- Large wheel of a 3:1 spur pair that drives a hollow reducer in a robot's elbow; cables pass through its middle.
- Mates with a pinion of 30 teeth, module 1.5, 20° pressure angle, at 90 mm centre distance. Backlash in the mesh: 0.1 mm.
- Sits on the reducer's hollow input: Ø58 spigot, 6 mm long, shoulder Ø94, six M5 threads on Ø78, 10 mm deep.
- Measured from that shoulder, the pinion's teeth lie from 7.5 to 23.5 mm, and a fixed wall stands at 28 mm. Two bosses on that wall, in front of the wheel's teeth, reach to 24.5 mm.
- Torque 9.6 N m, peak 29 N m, in both directions, at up to 1,400 rpm, in grease.
- The shop can't grind gear teeth.
- 400 a year.

Ratio and centre distance give 90 teeth of module 1.5, on a pitch circle of 135 mm.

The peak tooth force is 29 / 0.0675 = 430 N. On a 14 mm face that bends the teeth with only about 50 MPa, so wear decides the material. The wheel is turned and hobbed from 42CrMo4, then hardened by induction on the teeth alone, which leaves the flanks nearly as cut. Only the bore is ground. Each tooth is cut 0.05 mm thin, as this wheel's half of the backlash.

An 8 mm hub of Ø94 sets the teeth from 8 to 22 mm, inside the pinion's face at both ends. The whole wheel is 22 mm long and stays 6 mm short of the wall, and 2.5 mm short of the two bosses on it.

Six counterbored holes sink the M5 heads flush, so nothing turns in that gap. The Ø58 bore centres the wheel, and has a 0.5 mm lead-in.

The part in CadQuery (millimetres):

```python
"""J4 gear."""

import math
import cadquery as cq

CLEAR = {3: 3.4, 4: 4.5, 5: 5.5, 6: 6.6, 8: 9, 10: 11, 12: 13.5, 16: 17.5}
SPOT = {4: 8, 5: 10, 6: 11, 8: 15, 10: 18, 12: 20, 16: 26}


class Gear:
    def __init__(self, module, teeth, width, length, hub, bore):
        self.module = module
        self.teeth = teeth
        self.width = width
        self.length = length
        self.hub = hub
        self.bore = bore

    @property
    def r(self):
        return self.module * self.teeth / 2


J4_GEAR = Gear(1.5, 90, 14, 22, 94, 58)
BACKLASH = 0.05                 # off each wheel's teeth


def polar(r, angle):
    return r * math.cos(math.radians(angle)), r * math.sin(math.radians(angle))


def gear_outline(gear, plane):
    """Involute teeth, 20 degrees, with one tooth on +x."""
    m, z = gear.module, gear.teeth
    base, root, tip = gear.r * math.cos(math.radians(20)), gear.r - 1.25 * m, gear.r + m

    def half(r):
        roll = math.sqrt(max((r / base) ** 2 - 1, 0))
        return math.degrees((math.pi * m / 2 - BACKLASH) / (2 * gear.r) + math.tan(math.radians(20)) - math.radians(20) - roll + math.atan(roll))

    radii = (root, (2 * root + tip) / 3, tip)
    profile = plane
    for k in range(z):
        at = 360 * k / z
        rise, fall = ([polar(r, at + side * half(r)) for r in radii] for side in (-1, 1))
        profile = profile.lineTo(*rise[0]) if k else profile.moveTo(*rise[0])
        profile = profile.threePointArc(rise[1], rise[2]).lineTo(*fall[2]).threePointArc(fall[1], fall[0])
    return profile.close()


def gear_blank(gear):
    """The hub from z = 0, the teeth at its far end, and the bore with its lead-in."""
    step = gear.length - gear.width
    teeth = gear_outline(gear, cq.Workplane("XY", origin=(0, 0, step))).extrude(gear.width)
    return (
        cq.Workplane("XY")
        .circle(gear.hub / 2)
        .extrude(step)
        .union(teeth)
        .faces(">Z")
        .workplane(origin=(0, 0, gear.length))
        .hole(gear.bore)
        .faces("<Z")
        .edges(cq.selectors.RadiusNthSelector(0))
        .chamfer(0.5)
    )


def centre_gear_holes(body, gear, m):
    return (
        body.faces(">Z")
        .workplane(origin=(0, 0, gear.length))
        .polarArray((gear.hub + gear.bore) / 4 + 1, 0, 360, 6)
        .cboreHole(CLEAR[m], SPOT[m], m)
    )


result = centre_gear_holes(gear_blank(J4_GEAR), J4_GEAR, 5)
```
